The connection box at the back of a servo motor needs a lid that fitters can take off. The box is an aluminium ring, 170 mm across its flats, with corners cut off to 176 mm across. Its end face has a groove 1.6 mm deep for an O-ring of 2 mm cord, 154 mm in mean diameter. Four M5 screws on a 164 mm circle, the first 66° from the middle of a flat, pass through lid and box into the motor behind. The lid must keep water out at 1 m depth and stand hosing. At three motors in each machine, that makes 3,000 lids a year.

Since the groove is in the box, the lid can be a flat plate: it needs only a smooth face and four holes. Water at 1 m presses with 10 kPa × 0.0186 m² = 186 N, which is little for 3 mm sheet.

I laser-cut it from 3.04 mm aluminium 5052-H32 and paint it. No bending or milling follows. The outline repeats the box's eight sides, so no edge stands out, and its corners are rounded to 3 mm. The 5.5 mm holes give the M5 screws play.

The screws stand 116 mm apart, and midway between them only the sheet's stiffness presses on the O-ring. That is the place to watch in the immersion test.

The part in CadQuery (millimetres):

```python
"""Large motor cover."""

import math
import cadquery as cq

CLEARANCE = {3: 3.4, 4: 4.5, 5: 5.5, 6: 6.6, 8: 9, 10: 11, 12: 13.5, 16: 17.5, 20: 22}

SHEET = 3.04
side = 170
corner = 88
tie = 5
tie_circle = 164

cover = (
    cq.Workplane("XY")
    .box(side, side, SHEET, centered=(True, True, False))
    .edges("|Z")
    .chamfer(side - corner * math.sqrt(2))
    .edges("|Z")
    .fillet(3)
    .faces(">Z")
    .workplane(origin=(0, 0, SHEET))
    .polarArray(tie_circle / 2, 66, 360, 4)
    .hole(CLEARANCE[tie])
)

result = cover
```
